- A robot's plastic skirt has four ABS blocks, each 20 mm thick, which rest on an 8 mm aluminium base plate. This part gives each block a strong screw point.
- The screw is an M6 × 20 from below, through a 3 mm washer and a 9 mm hole in the plate. The wide hole lets the skirt shift by 1.5 mm any way while it is fitted.
- The clamping force must not pass through the ABS, which creeps. Threadlocker must not reach it either, because it cracks.
- Within the block there is room for 12 mm round the screw's axis.
- Worst load: a sideways push of 120 N on the skirt, taken by one point.
- 1,200 a year, indoors.

The clamping force has to close in metal, so the insert is as long as the block is thick, 20 mm, and stands on the base plate itself. The ABS is only bonded round it.

The diameter follows from the wide hole. At 14 mm, with 0.3 mm chamfers, the foot is 13.4 mm across. With the skirt shifted by the full 1.5 mm, 6.7 − 4.5 − 1.5 = 0.7 mm of foot still rests on the plate at the narrowest place.

The screw reaches 20 − 3 − 8 = 9 mm into the insert. I tap 12 mm and leave the hole blind, which keeps the threadlocker inside.

With a friction of 0.15, a push of 120 N needs 800 N of clamping. On the foot's 77 mm² that is 10 MPa, easy for 6061 aluminium, so a plain turned piece without coating will do.

The part in build123d (millimetres):

```python
"""Mount insert. Its thread is blind, which keeps the threadlocker off the ABS."""

from build123d import *

MOUNT_T = 20
INSERT_D = 14
INSERT_THREAD = 12
PITCH = {2.5: 0.45, 3: 0.5, 4: 0.7, 5: 0.8, 6: 1, 8: 1.25}
RUN_OUT = 4  # pitches that a blind hole is drilled past its thread


def turned(*corners):
    """A body of revolution from corners (diameter, z)."""
    with BuildPart() as part:
        with BuildSketch(Plane.XZ):
            with BuildLine():
                Polyline(*[(d / 2, z) for d, z in corners], close=True)
            make_face()
        revolve(axis=Axis.Z)
    return part.part


def blind_thread(d, depth):
    """The room of a tapped hole that goes up from z = 0."""
    core, deep = d - PITCH[d], depth + RUN_OUT * PITCH[d]
    return turned((0, 0), (d, 0), (d, depth), (core, depth), (core, deep), (0, deep + 0.3 * core))


def spacer(d, bore, length, edge=0.3):
    return turned((bore, 0), (d - 2 * edge, 0), (d, edge), (d, length - edge), (d - 2 * edge, length), (bore, length))


with BuildPart() as insert:
    add(spacer(INSERT_D, 0, MOUNT_T))
    add(blind_thread(6, INSERT_THREAD), mode=Mode.SUBTRACT)

result = insert.part
```
